This surround finishes the rear of a chiller's upper housing, 220 mm wide and from 305 to 475 mm above the bench, and gives one of two carriers a hold for 172 N; below it a gap of 22 mm lets the fingers in. It sits against sheet metal 432 mm behind the housing's front and may reach 458 mm, with fixings at ±98 mm from the middle, 355 and 425 mm high, and at ±35 mm, 322 mm high, where the metal lies 1 mm deeper. Two screw heads, 6.6 mm wide, stand 2.9 mm proud of the metal at ±98 mm, 390 mm high, and must be cleared. Hoses and plugs must stay reachable: seen from behind, two ports with 30 mm washers at ±41 mm, 443 mm high, a 12 mm overflow pipe in the middle, 370 mm high, a mains inlet of 31 x 51.5 mm at 70 mm right, 360 mm high, and data sockets at 68 mm left, 345 and 385 mm high; 2,500 are made a year.

A surround with a window, screw wells and a carrying hold would take several sheet parts. At 2,500 a year one moulding pays, and I choose flame-retardant PC-ABS because it surrounds the mains inlet. Walls are about 2.5 mm, with 1° of draft.

The window is 172 x 132 mm and just clears the inlet's flange. A wall round it runs back towards the metal.

Below the window is a finger pocket 110 mm wide and 22.5 mm deep, open downwards. The fingers press up on its roof, and the closed face keeps them from slipping out. Three ribs and two screw blocks tie the roof to the window's wall, so its longest free span is about 28 mm. At its thinnest, 1.9 mm, it sees (172 / 110) x 28² / 8 / (22.5 x 1.9² / 6) = 11 MPa, which is modest for this plastic.

Six screws hold the frame. The two right above the hold take most of the load, at most 86 N each, and stand on 1 mm pads that reach the deeper metal. The heads lie at the bottom of 8 mm wells.

CAD program (build123d, mm):

```python
"""Rear frame. Origin: its middle, 390 above the bench and 432 behind the housing's front; x to the right as seen from behind, y up, z to the rear."""

from build123d import *

WIDTH, DEPTH, HEIGHT = 220, 458, 475
HEAD = 305
CORNER, WALL, DRAFT = 6, 2.5, 1  # mouldings
ROOT_R = WALL / 2
SHUT_OFF = 3
SKIN = 1
RIB = 1.8
HOOD_END = 432
HAND = 110
FRAME_ROOF = -76
FRAME_T, FRAME_WINDOW = DEPTH - HOOD_END - 1, (-86, -60, 86, 72)  # the window, from the frame's middle
CLEAR = 4
LOW, HIGH = (Align.CENTER, Align.CENTER, Align.MIN), (Align.CENTER, Align.CENTER, Align.MAX)
FRONT = Rot(90, 0, 0)
BACK = Rot(0, 0, 180) * FRONT
SIDES = (-1, 1)


def grid(x, y):
    return [(i * x / 2, j * y / 2) for i in SIDES for j in SIDES]


REAR_FRAME = Pos(0, HOOD_END, (HEAD + HEIGHT) / 2) * BACK
HOOD_SCREWS = [REAR_FRAME * Pos(x, y, WALL) for x, y in grid(196, 70)]
GRIP_SCREWS = [REAR_FRAME * Pos(s * 35, (FRAME_ROOF + FRAME_WINDOW[1]) / 2, WALL) for s in SIDES]


def revolved(*profile):
    """Round piece from (diameter, z) corners."""
    with BuildPart() as piece:
        with BuildSketch(Plane.XZ):
            Polygon(*[(d / 2, z) for d, z in profile], align=None)
        revolve(axis=Axis.Z)
    return piece.part


def roots(piece, z):
    """The edges in which walls, ribs and bosses rise from the floor at this level."""
    faces = piece.faces().filter_by(Plane.XY).filter_by_position(Axis.Z, z - 0.01, z + 0.01)
    rising = piece.faces().filter_by(lambda face: (face.center().Z - z) * faces[0].normal_at().Z > 0.01)
    return ShapeList(set(faces.edges()) & set(rising.edges()))


def field(box, radius, grow=0):
    left, bottom, right, top = box
    with BuildSketch() as patch:
        with Locations(((left + right) / 2, (bottom + top) / 2)):
            RectangleRounded(right - left + 2 * grow, top - bottom + 2 * grow, radius + grow)
    return patch.sketch


def finger_room(roof, depth):
    """Room for a hand to hook behind a moulding's face, up to this level"""
    with BuildPart() as room:
        extrude(field((-HAND / 2, roof - 20, HAND / 2, roof), 3, 0.6), amount=depth - WALL, taper=SHUT_OFF)
        fillet(room.faces().sort_by(Axis.Z)[-1].edges(), ROOT_R)
    return room.part


def frame_wells(screws):
    return [tuple((REAR_FRAME.inverse() * place).position)[:2] for place in screws]


high, sill = HEIGHT - HEAD, FRAME_WINDOW[1]
with BuildPart() as frame:
    with BuildSketch():
        RectangleRounded(WIDTH, high, CORNER)
    extrude(amount=FRAME_T, taper=DRAFT)
    fillet(frame.faces().sort_by(Axis.Z)[-1].edges(), 1.5)
    with BuildSketch():
        RectangleRounded(WIDTH - 2 * WALL, high - 2 * WALL, CORNER - WALL)
    extrude(amount=FRAME_T - WALL, taper=DRAFT, mode=Mode.SUBTRACT)
    extrude(field(FRAME_WINDOW, CORNER, WALL), amount=FRAME_T - 1, taper=-DRAFT)  # window to the connectors
    with BuildSketch():  # the rear carrying grip lies under the window, ribbed to it and screwed to the plate
        add(field((-HAND / 2 - WALL, 1 - high / 2, HAND / 2 + WALL, FRAME_ROOF + WALL), 0.5))
        with Locations(*[(x, (FRAME_ROOF + sill) / 2) for x in (-HAND / 2, 0, HAND / 2)]):
            Rectangle(RIB - 0.4, sill - FRAME_ROOF - WALL)
        with Locations(*frame_wells(GRIP_SCREWS)):
            Rectangle(12, sill - FRAME_ROOF - WALL)
    extrude(amount=FRAME_T - WALL, taper=-DRAFT / 2)
    with Locations(*frame_wells(HOOD_SCREWS)):  # screw wells
        Cone(6, 6.4, FRAME_T - 1, align=LOW)
    fillet(roots(frame, FRAME_T - WALL), ROOT_R)
    add(finger_room(FRAME_ROOF, FRAME_T), mode=Mode.SUBTRACT)
    extrude(field(FRAME_WINDOW, CORNER), amount=FRAME_T, taper=-DRAFT, mode=Mode.SUBTRACT)
    with Locations(*frame_wells(GRIP_SCREWS)):
        Cylinder(5.5, SKIN, align=HIGH)
    with Locations(*frame_wells(HOOD_SCREWS + GRIP_SCREWS)):
        add(revolved((0, -SKIN), (CLEAR, -SKIN), (CLEAR, WALL), (8, WALL), (8.8, FRAME_T), (0, FRAME_T)), mode=Mode.SUBTRACT)

result = frame.part
```
